- Job: the side wall of a sealed steel outdoor box that carries the door latch.
- Datum: the wall's outer face, at the middle of its length and level with the back of the box. Heights run toward the door.
- It is 276.5 mm long, on a side of the box that measures 279 mm over the end walls: its inner edges meet theirs, and the weld fills the corner. At the back and at both ends it is welded to a 1.2 mm mild-steel body, whose walls have a shoulder at 97 mm, a rim with its inner face 20 mm in, and an outward lip with its top at 121.55 mm, ending 12 mm in. The rims must meet at the corners.
- The lip presses a foam seal all round.
- Latch: two M3 screws from inside, 7 mm either side of the middle at 77 mm height, sealed by rings outside. It pulls up to 150 N toward the door, 8.7 mm out from the wall.
- A mounting flange is spot-welded to the lowest 12 mm.
- Outdoors, IP65; 3,000 a year.

The wall is welded to a mild-steel body, so it takes the same DC01 sheet, 1.2 mm thick, and the same powder coat. Laser cutting and three bends make it, without a press tool.

The seal needs one level line round the box. The section therefore follows the neighbours exactly: shoulder at 97 mm, inner face of the rim 20 mm in, lip top at 121.55 mm. All three bends have a 1.2 mm inside radius. Shoulder, rim and lip are mitred at both ends, with a gap of under 0.1 mm for the corner weld.

The latch is the only thing that pierces the wall. Its two holes are 3.4 mm for M3 screws and lie at 77 mm, on the flat well below the shoulder, where the sealing rings can seat. The pull runs along the sheet, so the wall takes it mainly in its own plane. The lowest part stays plain for the flange's spot welds.

CAD program (build123d, mm):

```python
"""Latch wall."""

from build123d import *

D = 279
H = 126
T = 1.2  # sheet and inside bend radius
SEAM = 0.05  # edges meet corner to corner so far apart; the dressed bead is left out
SHOULDER_Z, SHOULDER_W, LIP = 97, 20, 8
GASKET_T = 5
SQUEEZE = 0.35
RIM_Z = H - T - GASKET_T * (1 - SQUEEZE)
WALL_LINE = [(T, SHOULDER_Z - T, T), (SHOULDER_W, SHOULDER_Z - T, 2 * T), (SHOULDER_W, RIM_Z, 2 * T), (SHOULDER_W - LIP, RIM_Z, 0)]
LATCH_Z = 82.5
LATCH_HOLE = 3.4
LATCH_SCREW_Y = (-7, 7)
BOSS_Z = -5.5
LATCH_WALL_HOLES = [(y, LATCH_Z + BOSS_Z, LATCH_HOLE) for y in LATCH_SCREW_Y]
DOWN = (Align.CENTER, Align.CENTER, Align.MAX)


def folded_wall(length, foot):
    """A wall along x from z = foot up, its outer face on y = 0, mitred at both ends for a corner weld."""
    line = [(T, foot, 0), *WALL_LINE]
    with BuildLine(Plane.YZ.offset(-length / 2)) as section:
        FilletPolyline([p[:2] for p in line], radius=[p[2] for p in line[1:-1]])
    left, right = (Plane((side * (length / 2 - SEAM), 0, 0), z_dir=(-side, -1, 0)) for side in (-1, 1))
    skin = Shell([Face.extrude(edge, (length, 0, 0)).split(left).split(right) for edge in section.edges()])
    return Solid.thicken(skin, -T * skin.faces().sort_by(Axis.Y)[0].normal_at().Y)


def pierce(face, holes):
    for x, z, d in holes:
        with Locations(face.location * Pos(x, z)):
            Cylinder(d / 2, T, align=DOWN, mode=Mode.SUBTRACT)


holes = LATCH_WALL_HOLES

with BuildPart() as wall:
    add(folded_wall(D, 0))
    pierce(Plane.XZ, holes)

result = wall.part
```
